Inside a submerged chiller pump, returning liquid arrives in an upper chamber and must enter the 34 mm impeller below at its centre. This part divides the two chambers, against a pressure difference of 0.15 bar. From the shaft's axis, an 8 mm shaft passes at the centre, and the other stage's outlet passes at x 40 mm, through channels of about 10 mm below and 9 mm above. Both pump mouldings have 4.5 mm screw holes at x ±22, y ±29 mm. The lower chamber is 39 mm across. The pump lifts out through an opening from x -53 to 68 and y -37 to 38 mm, less a 37 mm radius round x 70, y -44. Flow is 6 L/min of water or glycol; 2,000 a year.

A flat divider clamped between two mouldings needs no bends, so it is laser-cut from 1.5 mm stainless 304, tumbled and passivated. Over the 39 mm chamber, 0.15 bar gives about 1.7 x 0.015 x 19.5² / 1.5² = 4.3 MPa at the eye's edge; the factor is that of a disc supported at its rim, with a 16 mm hole in the middle.

The eye is 16 mm. Round the 8 mm shaft it leaves 151 mm², where 6 L/min runs at 0.7 m/s. The outlet's hole is 10 mm, so the plate puts no edge into the narrower channel above.

The outline is a hexagon with 12 mm corner radii, about 104 x 70 mm. A rectangle of that size would strike the rounded corner of the opening; the sloping side passes it by 2 mm. Four 4.5 mm holes take the pump's screws.

The part in build123d (millimetres):

```python
"""Suction plate."""

from build123d import *

SHEET = 1.5
CLEAR = {3: 3.4, 4: 4.5, 5: 5.5, 6: 6.6}
SUCTION_EYE = 16
PILLARS = [(x, y) for x in (-22, 22) for y in (-29, 29)]
RISER_X = 40
RISER_BORE = 10
t = SHEET
holes = [(0, SUCTION_EYE), (RISER_X, RISER_BORE)]

with BuildPart() as plate:
    with BuildSketch() as outline:
        Polygon((56, 0), (26, 35), (-26, 35), (-56, 0), (-26, -35), (26, -35), align=None)
        fillet(outline.vertices(), 12)
    extrude(amount=t)
    for x, d in holes:
        with Locations((x, 0)):
            Hole(d / 2)
    with Locations(*PILLARS):
        Hole(CLEAR[4] / 2)

result = plate.part
```
